The rear wheels of a 45 kg robot sit on a beam that rocks about a lengthwise pin, so that all wheels touch an uneven floor. One block at each end of the pin holds its bush above the floor plate.

Requirements:
- Pin axis: level, 16 mm above the top of the floor plate.
- Bush: flanged sintered bronze, outside 12 mm with a press fit, 14 long under a 16 mm flange that faces the beam.
- Floor plate: 3 mm thick, with two 5.5 mm holes 12 mm to each side of the axis. M5 x 12 screws come up through them.
- Load: up to 503 N upward, on the rear block, when the robot tips onto its rear wheels.
- Swing: 2 degrees each way, slow.
- Quantity: 40 a year, used indoors.

The load is small: 503 N over the bush's 12 x 14 mm is 3 MPa. What matters is a true bore at the right height, so the block is milled from 6061 plate. The outside and the bush's seat are cut together, then the foot.

It is 14 mm thick, the length of the bush's body, so the bush is supported all along. The bore has a 0.5 mm chamfer on the flange's side to lead the bush in.

The block is 36 wide and 28 high. That leaves 6 mm of metal above the bore and 3.5 mm outside each screw. The M5 threads are blind, 11 deep. An M5 x 12 screw through the 3 mm plate enters 9 mm, so it cannot bottom. The holes end beside the bore, with 4.1 mm between tap drill and bush.

CAD program (FreeCAD, mm):

```python
"""Pivot block. The pin's axis is z and y points up: the foot lies at y = -16, on the floor plate's top, and the bush's flange on z = 14."""

import FreeCAD as App
import Part
from FreeCAD import Vector

PLATE = 3
PITCH = {2: 0.4, 2.5: 0.45, 3: 0.5, 4: 0.7, 5: 0.8, 6: 1, 8: 1.25}
CORE = {3: 2.5, 4: 3.3, 5: 4.2, 6: 5, 8: 6.8}  # tap drills
EDGE = 0.5
FLOOR_Z = 22
FLOOR_TOP = FLOOR_Z + PLATE
BEAM_Z = 35
BEAM_T = 12
PIVOT_Z = BEAM_Z + BEAM_T / 2
BUSH_D = 12
BUSH_L = 14
PIVOT_BLOCK, PIVOT_SCREW, PIVOT_TAP = (36, 28, BUSH_L), 12, 11


def both(x, y, z):
    return [Vector(-x, y, z), Vector(x, y, z)]


def bore(piece, points, direction, d, depth):
    """Holes that go into the piece from points on its face."""
    return piece.cut([Part.makeCylinder(d / 2, depth, p, direction) for p in points])


def drilled_depth(thread, depth):
    return depth + 4 * PITCH[thread]


def tapped(piece, points, direction, thread, depth):
    """Blind tapped holes, with the tap drill's run-out under them."""
    piece = bore(piece, points, direction, thread, depth)
    return bore(piece, points, direction, CORE[thread], drilled_depth(thread, depth))


PIVOT_RISE = PIVOT_Z - FLOOR_TOP
PIVOT_FOOT = both(PIVOT_SCREW, -PIVOT_RISE, PIVOT_BLOCK[2] / 2)

block = Part.makeBox(*PIVOT_BLOCK, Vector(-PIVOT_BLOCK[0] / 2, -PIVOT_RISE, 0))
corners = [e for e in block.Edges if abs(e.Vertexes[0].Z - e.Vertexes[-1].Z) > 1]
block = block.makeFillet(2, corners)
block = bore(block, [Vector(0, 0, 0)], Vector(0, 0, 1), BUSH_D, BUSH_L)
rim = [
    e
    for e in block.Edges
    if isinstance(e.Curve, Part.Circle)
    and abs(e.Curve.Radius - BUSH_D / 2) < 1e-6
    and abs(e.Curve.Center.z - BUSH_L) < 1e-6
]
block = block.makeChamfer(EDGE, rim)
block = tapped(block, PIVOT_FOOT, Vector(0, 1, 0), 5, PIVOT_TAP)

result = block
Part.show(result)
```
